We need a welded boss for the end of a pivot pin that is not bolted; the pin is locked at its other end. It is used at two places on a breaker's swing post, the boom's foot and the lower end of the lift cylinder, so 120 a year.

At both places the boss goes through a pack of two plates, 70 mm thick in all, with torch-cut holes of 122 mm. Take the pack's inner face as datum. The moving part runs only 2 mm from that face at the cylinder and 1 mm at the foot, so nothing may stand out there. Outward there is room for 30 mm. The pin is 89.8 mm across.

Cut holes wander by about a millimetre, yet the pin's two bosses must end up in line. The worst working load is 400 kN, square to the pin, at the foot.

The plates cannot locate the pin, so the boss must. I turn it from S355 hollow bar with a 120 mm spigot, 1 mm loose all round in the hole. It is welded on a jig's mandrel, and the 90 mm bore is finished in line with its partner afterwards.

The spigot is 70 mm long, so its end lies flush with the inner face. A 5 mm bevel there takes the weld, and nothing needs to stand out toward the moving part. On the outside a 130 mm shoulder stops against the plate and covers the gap by 4 mm a side. It stands 8 mm proud to give the outer fillet a wall.

Over the 75 mm of bore between the lead-ins the pin presses with 400,000 / (90 × 75) = 59 MPa. The two ring welds, with throats of 5 and about 4.2 mm, carry roughly 110 MPa. Lead-ins of 1.5 mm at both ends of the bore help the pin in.

The model, in CadQuery:

```python
"""Plain boss 90."""

import cadquery as cq

LEAD_IN = 1.5
WELD_STEP = 5
WELD_BEVEL = 5
PROUD = 8
POST_IN, POST_CHEEK_T, POST_DOUBLER_T = 195, 40, 30
POST_OUT = POST_IN + POST_CHEEK_T + POST_DOUBLER_T


class Boss:
    """The welded bosses of a pin: the left one has a collar for the cross bolt, the right one is plain."""

    def __init__(self, pin, outside, plain, spigot):
        self.pin = pin
        self.outside = outside
        self.plain = plain
        self.spigot = spigot  # from the inner end to the shoulder, which bears on the plate


BOSS_90 = Boss(90, 130, POST_OUT - POST_IN + PROUD, POST_OUT - POST_IN)


def turned(profile):
    """Revolves a half section of (diameter, z) about z."""
    return cq.Workplane("XZ").polyline([(d / 2, z) for d, z in profile]).close().revolve(360, (0, 0), (0, 1))


def sleeve_profile(inside, outside, length, edge=2, c=LEAD_IN):
    return [(inside + 2 * c, 0), (outside - 2 * edge, 0), (outside, edge), (outside, length - edge), (outside - 2 * edge, length), (inside + 2 * c, length), (inside, length - c), (inside, c)]


def boss_profile(b, length):
    profile, spigot = sleeve_profile(b.pin, b.outside, length), b.outside - 2 * WELD_STEP
    profile[1:3] = [(spigot - 2 * WELD_BEVEL, 0), (spigot, WELD_BEVEL), (spigot, b.spigot), (b.outside, b.spigot)]
    return profile


b = BOSS_90

result = turned(boss_profile(b, b.plain))
```
